The face of a toy robot has a window that one small lamp lights from behind. This piece closes the window and holds the lamp.

Datum: the neck's axis at the foot of the head; x sideways, y forward, z up.
- Window in the head's front shell: 31 mm wide, from z = 22 to 30.5, its lower corners cut off between (12, 22) and (15.5, 25.5) and its lower edge rising to z = 24.5 in the middle.
- The shell's inside is curved: at z = 27 it lies at y = 25.4 in the middle and about 19 at x = 15. The surface is supplied.
- Two pegs on the shell, 1.9 mm thick, point back at x = ±7, z = 18.5.
- Lamp: a 3 mm LED at x = 0, z = 27, pointing forward, with the front of its flange at y = 18.5 and its tip at 22.7.
- A child's finger must not push the piece in.
- 60,000 a year, indoor use.

Light has to pass and the face should shine, so this is clear polystyrene, injection moulded in a polished mould. It carries little load, so the material's brittleness is acceptable behind the shell.

The piece is a plate about 1.5 mm thick that follows the shell's inside. It overlaps the window by about 1 mm or more all round, which gives a border for solvent cement. That bond alone holds the plate against a finger, so it needs a push test. Below the window it runs down to z = 15.8 as an apron with two 2 mm holes. These drop over the pegs and place the plate before the cement sets.

The lamp sits in a tube on the back, with a 3.1 mm bore, 1 mm walls and 4.5 mm of depth. The LED goes in until its flange meets the tube's mouth. It is 0.1 mm loose in the bore, so a dab of hot melt behind the flange keeps it there, and no separate holder is needed. The bore stops short of the plate, which stays closed in front of the lamp.

The part in build123d (millimetres):

```python
"""Visor."""

import math
from bisect import bisect
from functools import cache
from itertools import accumulate
from build123d import *

WALL, RIB = 1.5, 1.0
DRAFT = 1.2
RIB_DRAFT = 0.6
GAP = 0.1  # between mouldings that lie side by side
BACK, FRONT = -1, 1
HEAD = ((0.05, 0, 12, 15, 15, 2.3), (4, 0, 14.5, 18, 18.5, 2.3), (9, 0, 18, 21.5, 22.5, 2.3), (15, 0, 21, 24, 25, 2.4), (23, 0, 22.5, 25.5, 27, 2.5),
        (31, 0, 22, 24.5, 26.5, 2.5), (38, 0, 19, 21.3, 23.5, 2.4), (44, 0, 13, 15, 16.5, 2.2), (47.7, 0, 6, 7, 7.5, 2.1), (48.7, 0, 2, 2.4, 2.4, 2))
VISOR_PEGS, PEG_D = ((-7, 18.5), (7, 18.5)), 2
VISOR_LAMP = (0, 21.5, 27)  # the mouth of the lamp's tube is 3 mm behind this
LAMP_D = 3
LAMP_SEAT = 4.5
sin, cos, tan = (lambda a, f=f: f(math.radians(a)) for f in (math.sin, math.cos, math.tan))


def smooth(rows, count=160):
    """Close rows on curves that pass through the given ones and never overshoot them."""
    steps = [math.dist(a[:5], b[:5]) for a, b in zip(rows, rows[1:])]
    rates = [[(v - u) / h for u, v in zip(a, b)] for a, b, h in zip(rows, rows[1:], steps)]
    slopes = [rates[0], *([2 * p * q / (p + q) if p * q > 0 else 0 for p, q in zip(a, b)] for a, b in zip(rates, rates[1:])), rates[-1]]
    run, out = [0, *accumulate(steps)], []
    for i in range(count + 1):
        k = min(bisect(run, s := run[-1] * i / count), len(steps)) - 1
        t, h = (s - run[k]) / steps[k], steps[k]
        out.append([(1 + 2 * t) * (1 - t) ** 2 * a + t * (1 - t) ** 2 * h * p + t * t * (3 - 2 * t) * b + t * t * (t - 1) * h * q for a, b, p, q in zip(rows[k], rows[k + 1], slopes[k], slopes[k + 1])])
    return out


def spaced(points, count, sizes):
    """count + 1 points at even steps along a line of close ones; their first `sizes` numbers measure the way."""
    run, out = [0, *accumulate(math.dist(a[:sizes], b[:sizes]) for a, b in zip(points, points[1:]))], []
    for i in range(count + 1):
        k = min(bisect(run, s := run[-1] * i / count), len(points) - 1) - 1
        out.append([u + (v - u) * (s - run[k]) / (run[k + 1] - run[k]) for u, v in zip(points[k], points[k + 1])])
    return out


def inset(rows, wall):
    """The rows of the surface that lies `wall` further in."""
    out, low, high = [], rows[0][0] + wall, rows[-1][0] - wall
    for k, row in enumerate(rows):
        a, b = rows[max(k - 1, 0)], rows[min(k + 1, len(rows) - 1)]
        leans = [math.atan2(b[i] - a[i], b[0] - a[0]) for i in (2, 3, 4)]
        z = row[0] + wall * (2 * math.sin(leans[0]) + math.sin(leans[1]) + math.sin(leans[2])) / 4
        if not out or z > out[-1][0]:
            out.append([z, row[1], *(row[i] - wall * math.cos(lean) for i, lean in zip((2, 3, 4), leans)), row[5]])
    if wall < 0:
        return out
    level = lambda z: next([u + (v - u) * (z - a[0]) / (b[0] - a[0]) for u, v in zip(a, b)] for a, b in zip(out, out[1:]) if b[0] >= z)
    return [level(low), *(row for row in out if low + 0.01 < row[0] < high - 0.01), level(high)]


def arch(row, side, past, lean, tilt):
    """Half of a section: from `past` behind the parting plane round the back or the front."""
    z, x, half, back, front, full = row
    reach, fine = (front if side == FRONT else back) + past, []
    for k in range(201):
        c, s = math.cos(k * math.pi / 200), abs(math.sin(k * math.pi / 200)) ** (2 / full) * (0 < k < 200)
        fine.append((x + (half - min(lean, 0.3 * half / reach) * (reach * s - past)) * math.copysign(abs(c) ** (2 / full), c), reach * s - past))
    points = [Vector(u, side * v, z - tilt * v) for u, v in spaced(fine, 10, 2)]
    ways = [Vector(-lean, way * side, -way * tilt).normalized() * (points[1] - points[0]).length for way in (1, -1)]
    return Edge.make_spline(points, ways, parameters=list(range(11)), scale=False)


@cache
def body(rows, side=0, wall=0.0, past=1.0):
    """A smooth solid through rows: whole, or its drafted BACK or FRONT half, which runs `past` the parting plane. With wall, what lies so far inside it."""
    close = inset(smooth(rows), wall) if wall else smooth(rows)
    count, wires = min(2 * len(rows), 20), []
    for k, row in enumerate(spaced(close, count, 5)):
        if side:
            edge = arch(row, side, past + wall / (2 if wall > 0 else 4), 1.5 * tan(DRAFT), tan(DRAFT) * (2 * k / count - 1))
            wires.append(Wire([edge, Edge.make_line(edge @ 1, edge @ 0)]))
        else:
            wires.append(Wire([arch(row, half, 0, 0, 0) for half in (BACK, FRONT)]))
    return Solid.make_loft(wires)


def flipped(points):
    return [(-u, v) for u, v in points]


def whole(points):
    """A symmetric outline from its right half."""
    return [*points, *flipped([p for p in points[::-1] if p[0]])]


def anticlockwise(points):
    return list(points if sum(a[0] * b[1] - b[0] * a[1] for a, b in zip(points, [*points[1:], points[0]])) > 0 else points[::-1])


def panel(points, radius=0.0):
    face = Face(Wire.make_polygon(anticlockwise(points)))
    return face.fillet_2d(radius, face.vertices()) if radius else face


def spot(u, v, w, along="y"):
    return Vector({"x": (w, u, v), "y": (u, w, v), "z": (u, v, w)}[along])


def drawn(face, start, end, along="y"):
    """The face drawn straight along an axis."""
    plane = {"x": Plane.YZ.offset(start), "y": Plane.XZ.offset(-start), "z": Plane.XY.offset(start)}[along]
    return Solid.extrude(plane * face, spot(0, 0, end - start, along))


def prism(points, start, end, draft=RIB_DRAFT, radius=0.0, along="y"):
    """The outline, true at start, narrowing toward end by the draft; a negative draft widens it."""
    way = spot(0, 0, end - start, along)
    solid = drawn(panel(points, radius and max(radius, way.length * tan(draft) + 0.2)), start, end, along)
    sides = [face for face in solid.faces() if abs(face.normal_at().dot(way.normalized())) < 0.5]
    return solid.draft(sides, Plane(spot(0, 0, start, along), z_dir=way), draft) if draft else solid


def pin(at, d, start, end, draft=0.0, along="y"):
    """A round pin, of diameter d at start, narrowing toward end by the draft."""
    plane, length = Plane(spot(*at, start, along), x_dir=spot(1, 1.3, 0, along), z_dir=spot(0, 0, end - start, along)), abs(end - start)
    return Solid.make_cone(d / 2, d / 2 - length * tan(draft), length, plane) if draft else Solid.make_cylinder(d / 2, length, plane)


def lamp_tube(at, mouth, end):
    return pin(at, LAMP_D + 2 * RIB, mouth, end, -RIB_DRAFT)


x, y, z = VISOR_LAMP
with BuildPart() as visor:
    add(prism(whole([(9.7, 15.8), (10.5, 20), (16.7, 23), (16.7, 32)]), 14.6, 32, 0, 1) & body(HEAD, FRONT, WALL + 0.03))
    add(body(HEAD, FRONT, 2 * WALL) - lamp_tube((x, z), y - 3, 30), mode=Mode.SUBTRACT)
    add(pin((x, z), LAMP_D + GAP, y - 4, y - 3 + LAMP_SEAT), mode=Mode.SUBTRACT)
    add([pin(at, PEG_D, 10, 30) for at in VISOR_PEGS], mode=Mode.SUBTRACT)

result = visor.part
```
